Upright left end of a floor-standing bathroom cabinet. It carries a ceramic basin top and one door.

Heights are from the floor, depths from the cabinet's front plane.

- The ceramic rests on it at height 772; the wall is at depth 445.
- These boards butt on its inner face:
  - bottom: height 92–107, full depth
  - plinth: height 3–92, depth 0–18
  - front rail: height 592–672, depth 0–18
  - lower rear rail: height 107–212, depth 427–442
  - upper rear rail: height 592–772, depth 427–445
- An apron covers its front edge from height 629 to 772.
- Two hinge plates screw to the inner face at depth 37, heights 174, 206, 515 and 547, with 3.5 x 13 screws through 2 mm plates.
- Load: 600 N down on the top edge.
- The floor may hold 2 mm of water; the room is damp.
- 10,000 a year; the outer face is on show.

The outer face shows, so every joint must work from the inside. I use 15 mm MDF, sawn, painted white and bored by CNC.

Cam bolts screw into 5 mm pilots, 12 deep, which leave 3 mm of board outside. There are seven: two each for the bottom and upper rear rail, one each for the plinth and the other two rails. Dowels beside them carry shear. All bolts for the rails stand 10.5 mm from the nearest long edge, which keeps them from splitting it.

The apron hides the front edge's top end, so two 6 mm dowel holes go in there, at heights 668.5 and 732.5.

Water decides the foot. Two knock-in glides, 3 mm thick, hold the board clear of a puddle, so it is 769 high with its band. Their 6 mm holes sit 20 mm from front and rear. The board is cut 1 mm short at the foot and front for PVC edge band.

The hinge plates get 2.5 mm pilots, also 12 deep.

CAD program (FreeCAD, mm):

```python
"""Left side."""

import FreeCAD as App
import Part
from FreeCAD import Vector

T = 15
BAND_T = 1  # PVC edge band, within the boards' sizes
RAIL_T = 18  # flush rails are thicker, so that their cam bolts stand 10.5 from the sides' edges
DEPTH, HEIGHT = 445, 772
GLIDE_H = 3
GLIDE_PEG = 6
GLIDE_PEG_L = 15
GLIDE_INSET = 20
SIDE_H, SIDE_Z = HEIGHT - GLIDE_H, (HEIGHT + GLIDE_H) / 2
PLINTH_H = 92
FLOOR = PLINTH_H + T
FRONT_RAIL_Z = 592
FRONT_RAIL_H = 80
LOWER_RAIL_H = 105
UPPER_RAIL_H = 180
GAP = 3
FRONT_Z, DOOR_H = 95, 531
APRON_H = HEIGHT - FRONT_Z - DOOR_H - GAP
BORE_DEEP = 12
BOLT_PILOT = 5
DOWEL_D, DOWEL_L, DOWEL_IN_FACE = 6, 30, 10
SYSTEM, JOINT_INSET = 32, 50
PLATE_SCREW_L, PLATE_SCREW_PILOT = 13, 2.5
HINGE_INSET = 95
PLATE_SCREW_X = 37 + GAP
PLATE_T = 2
DOOR_Z, APRON_Z = FRONT_Z + DOOR_H / 2, HEIGHT - APRON_H / 2


def pair(apart):
    return (-apart / 2, apart / 2)


def face_holes(points, diameter, depth):
    return [
        Part.makeCylinder(diameter / 2, depth, Vector(x, y, 0), Vector(0, 0, -1))
        for x, y in points
    ]


# The board lies with its foot at -X, its front at +Y and its inner face up.
BOTTOM_X = PLINTH_H + T / 2 - SIDE_Z
UPPER_RAIL_X = HEIGHT - UPPER_RAIL_H / 2 - SIDE_Z
RAIL_Y = DEPTH / 2 - RAIL_T + T / 2
RAILS = [
    ((PLINTH_H + GLIDE_H) / 2 - SIDE_Z, RAIL_Y),  # plinth
    (FRONT_RAIL_Z + FRONT_RAIL_H / 2 - SIDE_Z, RAIL_Y),  # front rail
    (FLOOR + LOWER_RAIL_H / 2 - SIDE_Z, -RAIL_Y),  # lower rear rail
]

bolts = [(BOTTOM_X, y) for y in pair(DEPTH - 2 * JOINT_INSET)]
bolts += [(UPPER_RAIL_X + s, -RAIL_Y) for s in pair(3 * SYSTEM)]
bolts += [(x + SYSTEM / 2, y) for x, y in RAILS]

dowels = [(BOTTOM_X, y) for y in pair(DEPTH - 2 * (JOINT_INSET + SYSTEM))]
dowels += [(UPPER_RAIL_X, -RAIL_Y)]
dowels += [(x - SYSTEM / 2, y) for x, y in RAILS]

plate_screws = [
    (DOOR_Z - SIDE_Z + z + s, DEPTH / 2 + GAP - PLATE_SCREW_X)
    for z in pair(DOOR_H - 2 * HINGE_INSET)
    for s in pair(SYSTEM)
]

# dowel holes for the apron, in the front edge
apron_holes = [
    Part.makeCylinder(
        DOWEL_D / 2,
        DOWEL_L - DOWEL_IN_FACE + 1,
        Vector(APRON_Z - SIDE_Z + s, DEPTH / 2, -T / 2),
        Vector(0, -1, 0),
    )
    for s in pair(2 * SYSTEM)
]

# glide holes, in the foot
glide_holes = [
    Part.makeCylinder(
        GLIDE_PEG / 2,
        GLIDE_PEG_L + 1,
        Vector(-SIDE_H / 2, y, -T / 2),
        Vector(1, 0, 0),
    )
    for y in pair(DEPTH - 2 * GLIDE_INSET)
]

# the board is short by the bands on its front and foot
board = Part.makeBox(
    SIDE_H - BAND_T, DEPTH - BAND_T, T, Vector(-SIDE_H / 2 + BAND_T, -DEPTH / 2, -T)
)
result = board.cut(
    face_holes(bolts, BOLT_PILOT, BORE_DEEP)
    + face_holes(dowels, DOWEL_D, DOWEL_IN_FACE + 1)
    + face_holes(plate_screws, PLATE_SCREW_PILOT, PLATE_SCREW_L - PLATE_T + 1)
    + apron_holes
    + glide_holes
)
Part.show(result)
```
